Please design a ducted propeller for an underwater vehicle that cruises at 0.9 m/s. Driving ahead, it turns anticlockwise seen from astern. Three are needed.

The motor gives 0.42 N m at 2,000 rpm and 1.2 N m at its peak, when thrust may reach 110 N. It also runs astern.

Measure along the shaft from the axis of its drive pin, toward the outlet. The shaft is 7.98 mm in diameter and the cross pin 3 x 24 mm. A seal washer of 16 mm diameter lies against the pin's front side, from -3.1 to -1.5 mm. Ahead of that, a fixed hub of 36 mm diameter ends at -4.6 mm. A washer on the shaft stands at 24.1 mm, and a wave washer goes in front of it. The duct's throat is 112 mm in diameter from -0.6 to 19.4 mm.

The propeller must come off with one nut, and the pin must not be able to slide out while it runs.

Twisted blades for three propellers, with no mould, point to sintered PA12, which sea water doesn't corrode. Only the bore is reamed, to 8 mm.

The diameter is 108 mm and leaves 2 mm to the duct. The pitch is 86 mm; at 2,000 rpm that is 2.9 m/s, well above cruising speed, so the blades still push. There are three blades. They widen toward the tip, because a duct lets the tip carry load, and they thin from 5 to 2 mm. At peak each takes 37 N. About 21 mm out from the hub's surface that makes 0.77 N m, or roughly 16 MPa at the root. Their sections are plain ellipses, alike ahead and astern.

The hub is 26 mm long and tapers from 34 to 16 mm. A 3.3 mm slot in its front face drops over the pin and is closed at both ends, so the pin is shut in. Peak torque presses it with 75 N a side, about 3 MPa. A shallow recess clears the seal washer. The hub ends 0.7 mm short of the nut's washer, which leaves room for the wave washer.

The part in CadQuery (millimetres):

```python
"""Left-hand propeller. z runs along the shaft toward the outlet; the drive pin's axis lies at z = 158.6 (PIN_Z), not at 0."""

import math
import cadquery as cq

TAIL_BOSS = 32
SEAL_Z = 139
SEAT_W = 5.5
SEAL_L = 11
SEAL_END = SEAL_Z + SEAT_W + SEAL_L
WASHERS = {3: (7, 3.2, 0.5), 6: (12, 6.4, 1.6), 8: (16, 8.4, 1.6)}  # ISO 7089: outside, bore, thickness
PIN_D = 3
PIN_L = 24
PIN_PLAY = 0.15
PIN_Z = SEAL_END + WASHERS[8][2] + PIN_D / 2  # the seal's spring presses its washer against the pin
PROP_D, PROP_PITCH, PROP_FROM, PROP_TO, PROP_Z, PROP_BORE = 108, 86, 156, 182, 168, 8
BLADE = ((12, 20, 5), (25, 32, 3.8), (40, 44, 2.8), (56, 48, 2))  # radius, chord, thickness


def half_section(*points):
    """The half section of a round piece, through (diameter, z) points."""
    return cq.Workplane("XZ").polyline([(d / 2, z) for d, z in points]).close()


hand = -1

sections = [
    cq.Workplane("YZ", origin=(r, 0, PROP_Z))
    .ellipse(chord / 2, thickness / 2, rotation_angle=hand * math.degrees(math.atan2(PROP_PITCH, 2 * math.pi * r)))
    .val()
    for r, chord, thickness in BLADE
]
blade = cq.Workplane(obj=cq.Solid.makeLoft(sections)).intersect(
    cq.Workplane("XY").circle(PROP_D / 2).extrude(PROP_TO)
)

prop = half_section(
    (0, PROP_FROM), (TAIL_BOSS + 2, PROP_FROM), (TAIL_BOSS, PROP_TO - 6), (16, PROP_TO), (0, PROP_TO)
).revolve(360, (0, 0, 0), (0, 1, 0))
for angle in (0, 120, 240):
    prop = prop.union(blade.rotate((0, 0, 0), (0, 0, 1), angle))
prop = prop.cut(cq.Workplane("XY").circle(PROP_BORE / 2).extrude(PROP_TO + 1))  # reamed
prop = prop.cut(
    cq.Workplane("XY").circle(WASHERS[8][0] / 2 + 0.5).extrude(PIN_Z - PIN_D / 2 + 0.4)
)  # round the seal's washer
prop = prop.cut(
    cq.Workplane("YZ", origin=(0, 0, PIN_Z + PIN_D / 2 - 10 / 2))
    .slot2D(10, PIN_D + 2 * PIN_PLAY, 90)
    .extrude(PIN_L / 2 + 0.5, both=True)
)

result = prop
```
